- Carries the front half of a cable chain beside a machine bed, on the left as seen from the front, and guides it as it rolls.
- Datum: bed front face (y = 0), outer face of the bed's tie tubes (x = 0, outwards positive), top of those tubes (z = 0).
- The tubes have M5 threads at y = 280, 1,080 and 1,500, z = -40.
- The chain is 101 wide and 35 high, runs along x = 75 and rests at z = 0. Its fixed end takes two M5 screws from below at y = 1,844, x = 55 and 95.
- Chain and cables: 6 kg. The loop may overhang the front end by 200.
- A second tray takes over at y = 1,900. The front leg, y = 0 to 140, stays clear.
- Workshop dust; 40 a year.

A long, lightly loaded channel in small numbers suits laser-cut and folded sheet. I use 2 mm DC01, powder coated.

The section has two bends. A 55 mm flange hangs down against the tie tubes, the floor reaches out 130 mm, and an 18 mm lip turns up at the edge. The lip stiffens the floor and keeps the chain from straying outwards, with 2.5 mm beside it. Inwards 24.5 mm lie open as far as the bed's legs, and there only the chain's own stiffness and its screwed ends keep it in line. So the tray as drawn guides the chain on one side only, and misses the brief. It needs a steel angle, 20 x 20 x 2 mm, along the whole floor, spot-welded on before coating, with its foot towards the bed and the face of its upright at x = 22. That leaves 2.5 mm on this side too; the angle's 1 kg lies close to the bed and adds only some 10 N to the load on the three screws.

Six kilograms at 75 mm make 4.4 N m, and the tray's own 5.4 kg add 2.8 N m. The flange reaches 15 mm below the screws, so they share about 480 N, some 160 N each.

The three screw holes are 6.6 mm for M5, which takes up the tolerance of a welded frame. The two holes for the chain's end are 5.5 mm.

The tray runs from y = 170.5 to 1,899.5. That clears the front leg and leaves a small gap at the next tray.

CAD program (build123d, mm):

```python
"""Front tray. Origin: x = 0 and z = 0 of the brief's datum, at its y = 1,900; x runs inwards here, so the tray lies at negative x."""

from build123d import *

NX = (-1, 0, 0)
NZ = (0, 0, -1)
SIDES = (-1, 1)  # left, right
CLEAR = {4: 4.5, 5: 5.5, 6: 6.6, 8: 9, 10: 11, 12: 13.5}  # clearance holes
SHEET = 2
BED_W = 1650
BED_L = 3800
LEG_TUBE = (80, 140, 6, 9)
TIE_TUBE = (80, 80, 5, 8)
OUTER = BED_W / 2
MID = BED_L / 2
TIE_Z = 195
LEG_PITCH = (BED_L - LEG_TUBE[1]) / 3
BAY_Y = [MID + k * LEG_PITCH for k in (-1, 0, 1)]
TRAY_W, TRAY_ENDS, TRAY_Z = 130, {-1: 170, 1: 3630}, TIE_Z + TIE_TUBE[1] / 2
TRAY_HOLES = (-400, 400)
LINK = 56
X_CHAIN_X = -900
X_CHAIN_BEND = 1700
CHAIN_FOOT = [(2 * LINK + 32, s * 20) for s in SIDES]


def aim(at, way, x=None):
    """A place at a point, with its z along way."""
    return Plane(origin=at, x_dir=x, z_dir=way).location


def pegs(points, way, d, length, mode=Mode.ADD):
    """A cylinder from each point along way."""
    with Locations(*(aim(p, way) for p in points)):
        Cylinder(d / 2, length, align=(Align.CENTER, Align.CENTER, Align.MIN), mode=mode)


def holes(points, way, d, depth):
    pegs(points, way, d, depth, Mode.SUBTRACT)


def bent(plane, points, t, width, inside=None):
    """Sheet bent along points, its middle line, and centred on plane."""
    with BuildSketch(plane) as outline:
        with BuildLine():
            FilletPolyline(*points, radius=(inside or t) + t / 2)
        trace(line_width=t)
    extrude(outline.sketch, width / 2, both=True)


def bed_tray(half):
    """The front or the rear half of the X chain's tray."""
    e, end, screws = SHEET / 2, TRAY_ENDS[half] - MID, [c + y - MID for c in BAY_Y for y in TRAY_HOLES]
    bent(Plane.XZ.offset(-end / 2), [(-e, -55), (-e, -e), (e - TRAY_W, -e), (e - TRAY_W, 18)], SHEET, abs(end) - 1)
    holes([(0, y, TIE_Z - TRAY_Z) for y in screws if y * half > 0], NX, CLEAR[6], SHEET)


with BuildPart() as p:
    bed_tray(-1)
    holes([(X_CHAIN_X + OUTER + v, X_CHAIN_BEND + u - MID, 0) for u, v in CHAIN_FOOT], NZ, CLEAR[5], SHEET)

result = p.part
```
